An ultrasonic module has to look forward from between two horizontal decks, and this part holds it there. The decks are 45 mm apart and 4 mm thick. Each has a slot 10.3 x 2.9 mm, centred below or above the module.

Measure from the point midway between the module's two cans, which is 14.7 above the lower deck. The cans are 16 in diameter at x ±13 and stand 12 proud of the module's board. The board is 46 x 22, with 1.8 mm holes at (±21.3, ±9). On the same face are a crystal, 10.6 x 3.8 and 3.5 high, at y -7.2, and a row of solder joints, 9.4 long and 1.4 high, at y 8.8.

Pupils fit it by hand, and it should come away when the upper deck is lifted. Loads are only its own weight and knocks. Quantity: 2,000 a year.

A flat plate with a tab at each end needs no screws to the decks: it stands in the lower slot, and the upper deck traps it. It is laser-cut from 2.5 mm smoked acrylic, which leaves 0.4 mm of play in the 2.9 mm slots. The body is 44.7 mm high, 0.3 mm less than the gap, so the decks still seat on their posts. Each 10 mm tab reaches 3.85 mm, just short of the deck's far face.

The module's board must lie flat on the back, so everything on its face gets an opening: 16.3 mm holes for the cans, and slots for the crystal and the solder joints. The crystal is taller than the plate is thick, so it has to pass right through. The thinnest land, between the crystal's slot and a can hole, is about 1.6 mm. The 50 mm width leaves 2.8 mm outside the screw holes.

The part in build123d (millimetres):

```python
"""Sensor plate. Stands on the lower deck, with a tab in each deck; the origin lies between the cans, on the plate's back, with y up and z to the front."""

from build123d import *

SIDES = (-1, 1)  # left and right, or bottom and top
DECK_T = 4
POST_L = 45
PLATE_W = 50
PLATE_T = 2.5
PLATE_PLAY = 0.3
TAB_W = 10
SONAR_HEIGHT = 14.7  # above the lower deck
SONAR_HOLES = (42.6, 18)
SONAR_HOLE = 1.8
CAN_D = 16
CAN_PITCH = 26
CRYSTAL = (10.6, 3.8, 3.5)
CRYSTAL_Y = -7.2
SONAR_PIN_Y = 8.8
SONAR_PIN_SLOT = (10.5, 3)
SONAR_BOLTS = [(i * SONAR_HOLES[0] / 2, j * SONAR_HOLES[1] / 2) for i in SIDES for j in SIDES]

height = POST_L - PLATE_PLAY
with BuildPart() as plate:
    with BuildSketch():
        with Locations((0, height / 2 - SONAR_HEIGHT)):
            Rectangle(PLATE_W, height)
            Rectangle(TAB_W, height + 2 * DECK_T - PLATE_PLAY)
        with GridLocations(CAN_PITCH, 0, 2, 1):
            Circle((CAN_D + PLATE_PLAY) / 2, mode=Mode.SUBTRACT)
        with Locations(*SONAR_BOLTS):
            Circle(SONAR_HOLE / 2, mode=Mode.SUBTRACT)
        with Locations((0, CRYSTAL_Y)):
            SlotOverall(CRYSTAL[0] + 2 * PLATE_PLAY, CRYSTAL[1] + 2 * PLATE_PLAY, mode=Mode.SUBTRACT)
        with Locations((0, SONAR_PIN_Y)):
            SlotOverall(*SONAR_PIN_SLOT, mode=Mode.SUBTRACT)
    extrude(amount=PLATE_T)

result = plate.part
```
